The wafer chuck of a spin coater sits on a soft stainless hub that is lifted off its spindle for every wash, and this part lines the hub, guides it on the spindle and takes the drive. It fills a bore 22 mm across and 38 mm deep, open at the bottom; measured from that lower end, the 14.97 mm spindle reaches up the full 38 mm, where its end face stops the hub, and a hardened cross pin, 3 mm thick and 20 mm long, has its axis at 4 mm. The motor's peak torque is 3.8 N m in either direction, speed reaches 6,000 rpm, the spindle's hollow top carries vacuum of up to 85 kPa below atmosphere, into which no air may leak along the spindle, and 200 pieces are needed a year.

The pin decides the material. It bears on about 2.5 mm of wall on each side, at a mean radius of 8.75 mm, so 3.8 N m gives 3.8 / 0.0175 = 217 N a side, or 87 N per millimetre of line contact. That would dent soft stainless. I use 420, turned with grinding stock, slotted, hardened, and then ground on bore and outside together so that they run true.

The outside is 22.02 mm, a press fit in the hub, with a 0.8 mm chamfer to start it. The 15 mm bore is ground 0.03 mm wider than the spindle; pressing it into the hub, which is 32 mm across outside, closes it by about 0.01 mm. That leaves 0.02 mm of play, so the hub slides off by hand.

The drive slot is open below and 0.1 mm wider than the pin. It ends 1.5 mm above it, so the hub lands on the spindle's end.

A groove 32 mm up holds a 15 × 1.5 O-ring, squeezed 19%. That high, it drags only over the last 7 mm of travel.

The part in CadQuery (millimetres):

```python
"""Hub bushing."""

import cadquery as cq

BUSH_D, BUSH_L, BUSH_BORE, PRESS, SLOT_W, SLOT_H, SLOT_R, SLOT_LEAD = 22, 38, 15, 0.02, 3.1, 7, 0.5, 1
BUSH_GLAND_D, BUSH_GLAND_W, BUSH_GLAND_Z = 17.4, 2, 32  # for an O-ring 15 x 1.5

bushing = (
    cq.Workplane("XY")
    .circle((BUSH_D + PRESS) / 2)
    .extrude(BUSH_L)
    .faces(">Z")
    .edges()
    .chamfer(0.8)
    .faces(">Z")
    .workplane()
    .hole(BUSH_BORE)
)

gland = (
    cq.Workplane("XY")
    .workplane(offset=BUSH_GLAND_Z - BUSH_GLAND_W / 2)
    .circle(BUSH_GLAND_D / 2)
    .extrude(BUSH_GLAND_W)
)

# takes the drive pin
slot = (
    cq.Workplane("YZ")
    .rect(SLOT_W, 2 * SLOT_H)
    .extrude(BUSH_D, both=True)
    .edges("|X")
    .fillet(SLOT_R)
)
lead = cq.Workplane("YZ").polygon(4, SLOT_W + 2 * SLOT_LEAD).extrude(BUSH_D, both=True)

result = bushing.cut(gland).cut(slot.union(lead))
```
